Where the spiral ledge of our vibrating feeder bowl begins, its top is already above the floor, and contacts would stop against that edge. Design the piece that takes them up to it.

Heights are from the bowl's floor, radii from its axis. The ledge runs from 90 mm radius to the wall at 120 mm. At its first edge, its top is 3.8 mm up at the inner side and 2.5 mm at the wall, because it is a flat plate set at a slope. Further on it climbs at about 3°.

Contacts weigh 3.7 g and slide on a foot 1.2 mm thick. The bowl moves them with small hops at 100 Hz, so they can drop a little but can't climb a step. One per bowl, 40 a year. The floor ahead of the ledge is free.

Contacts can hop down but not up, so the piece must end at or above the ledge everywhere. It ends 4 mm up: 0.2 mm above the ledge at the inner side and 1.5 mm above it at the wall.

It is a sector of 4 mm stainless 304, laser-cut from 90 to 120 mm radius over 36°, then ground to a wedge. Plate thickness sets the top height, so only the slope needs grinding.

The slope is 5°, somewhat steeper than the ledge, and keeps the piece to about 66 mm along its middle. It reaches full height before the end, so contacts cross a short level stretch before they step down.

A knife edge would burn away in welding. The thin end is therefore left 0.2 mm thick, then welded to the floor and dressed flush before the bowl is lined.

The part in CadQuery (millimetres):

```python
"""Bowl lead-in."""

import math

import cadquery as cq

WALL_R = 120
RAMP_W = 30
LEAD_IN_T, LEAD_IN_ARC, LEAD_IN_SLOPE, LEAD_IN_EDGE = 4, 36, 5, 0.2  # takes the parts up to the first ramp; its edge is welded and dressed flush with the floor

slope_top = LEAD_IN_EDGE + WALL_R * math.tan(math.radians(LEAD_IN_SLOPE))

under_slope = (
    cq.Workplane("YZ")
    .polyline([(0, 0), (WALL_R, 0), (WALL_R, slope_top), (0, LEAD_IN_EDGE)])
    .close()
    .extrude(2 * WALL_R)
)

wedge = (
    cq.Workplane("XZ")
    .moveTo(WALL_R - RAMP_W, 0)
    .lineTo(WALL_R, 0)
    .lineTo(WALL_R, LEAD_IN_T)
    .lineTo(WALL_R - RAMP_W, LEAD_IN_T)
    .close()
    .revolve(LEAD_IN_ARC, (0, 0), (0, 1))
    .intersect(under_slope)
)

result = wedge
```
